A wheeled farm robot has a welded chassis of 35 x 35 x 2 mm steel tube. On each side a fixed stub axle sticks out and carries a driven wheel. This part ties the axle to the chassis rail.

Datum: the axle's centre line and the rail's outer face.
- The rail's underside lies 15 mm above the centre line. The rail reaches from the outer face to 35 mm inboard.
- A cross tube, 35 mm square, meets the rail's inner face right over the axle. Its underside is level with the rail's.
- The axle's seat is 20.03 mm in diameter and is pressed in. Its 25 mm collar stops on the outer face.
- A 26 mm washer and an M12 nut pull the axle tight from a face 35 mm inboard.
- The left and right axles must be in line.
- Worst wheel load: 490 N upward, 102.5 mm outboard of the outer face.
- Damp greenhouse, painted chassis.
- Four a year.

The rail is mild steel, so a block of S235 can be welded straight to it. Flat bar sawn to 60 x 30 x 35 mm needs no other shaping. The 30 mm height puts the bore's centre 15 mm below the rail, and the 35 mm depth matches the tube, so collar and washer each get a flat face.

About the middle of the seat the wheel gives 490 x 0.12 = 59 N m. Over a 20 x 35 mm seat that is an edge pressure of about 15 MPa, which is low for steel. The 60 mm length gives a long weld on the outer side. On the inner side, which the wheel's load pulls open, the cross tube covers the middle 35 mm and leaves 2 x 12.5 = 25 mm of weld: 59 N m across 35 mm is 1.7 kN, or 34 MPa at a 2 mm throat, which is low for S235. The collar's rim comes within 2.5 mm of the joint and the washer's within 2 mm, so the outer weld is dressed flush and the middle of the inner side is left unwelded.

Only 5 mm of metal lies between bore and weld, and welding would pull a finished hole out of round. So both blocks are welded on first, and then their 20 mm bores are reamed in line.

The part in build123d (millimetres):

```python
"""Axle block, its bore drawn as reamed after welding.

The origin is on the axle's centre line at the washer's face, 35 mm inboard of the rail's outer face.
x runs along the rail, y up and z outward.
"""

from collections import namedtuple
from build123d import *

UP = (0, 0, 1)
DOWN = (0, 0, -1)
TYRE_D = 280
AXLE_Z = TYRE_D / 2
AXLE_D = 20
TUBE = 35
CHASSIS_Z = 155
AXLE_BLOCK_W, AXLE_BLOCK_H = 60, 2 * (CHASSIS_Z - AXLE_Z)
GLAND_THREAD = 16
FINE_PITCH = {GLAND_THREAD: 1.5}
PITCH = {2: 0.4, 3: 0.5, 4: 0.7, 5: 0.8, 6: 1, 8: 1.25, 12: 1.75, **FINE_PITCH}
COUNTERBORE = {3: 6, 4: 8, 5: 10}
FLAT_HEAD = {3: (6.72, 2), 5: (11.2, 3)}  # across, key
Holes = namedtuple("Holes", "kind d depth along points screw blind sink", defaults=(None, False, 0))
FROM_TOP = (Align.CENTER, Align.CENTER, Align.MAX)
CUT = Mode.SUBTRACT


def reamed(d, depth, along, points, blind=False):
    return Holes("reamed", d, depth, along, points, None, blind)


def pilot_of(holes):
    """Size and full-diameter depth of the drill that goes ahead of a tap or reamer."""
    if holes.kind == "tapped":
        return round(holes.d - PITCH[holes.d], 2), holes.depth + 3 * PITCH[holes.d] * holes.blind
    if holes.kind == "reamed":
        return round(holes.d - 0.2, 1), holes.depth + 0.6 * holes.blind
    return holes.d, holes.depth


def at(origin=(0, 0, 0), z=UP, x=None):
    return Plane(origin, x_dir=x, z_dir=z).location


def drill(table):
    """Cuts a table of holes into the part that is being built."""
    for holes in table.values():
        with Locations(*[at(point, -Vector(holes.along)) for point in holes.points]):
            Cylinder(holes.d / 2, holes.depth, align=FROM_TOP, mode=CUT)
            if holes.kind == "counterbored":
                Cylinder(COUNTERBORE[holes.screw] / 2, holes.sink, align=FROM_TOP, mode=CUT)
            elif holes.kind == "countersunk":
                head = FLAT_HEAD[holes.screw][0] / 2
                Cone(0, head, head, align=FROM_TOP, mode=CUT)
            elif holes.kind == "bored":
                Cone(holes.d / 2, holes.d / 2 + 0.3, 0.3, align=FROM_TOP, mode=CUT)
            elif holes.blind:
                d, depth = pilot_of(holes)
                Cylinder(d / 2, depth, align=FROM_TOP, mode=CUT)
                with Locations((0, 0, -depth)):
                    Cone(0, d / 2, 0.3 * d, align=FROM_TOP, mode=CUT)


def slab(xs, ys, zs, mode=Mode.ADD):
    """A box between three pairs of faces; a single number is a width about the middle."""
    spans = [sorted(v) if isinstance(v, tuple) else (-v / 2, v / 2) for v in (xs, ys, zs)]
    with Locations(tuple(low for low, high in spans)):
        Box(*[high - low for low, high in spans], align=Align.MIN, mode=mode)


AXLE_BLOCK_HOLES = dict(axle=reamed(AXLE_D, TUBE, DOWN, [(0, 0, TUBE)]))

with BuildPart() as block:
    slab(AXLE_BLOCK_W, AXLE_BLOCK_H, (0, TUBE))
    drill(AXLE_BLOCK_HOLES)

result = block.part
```
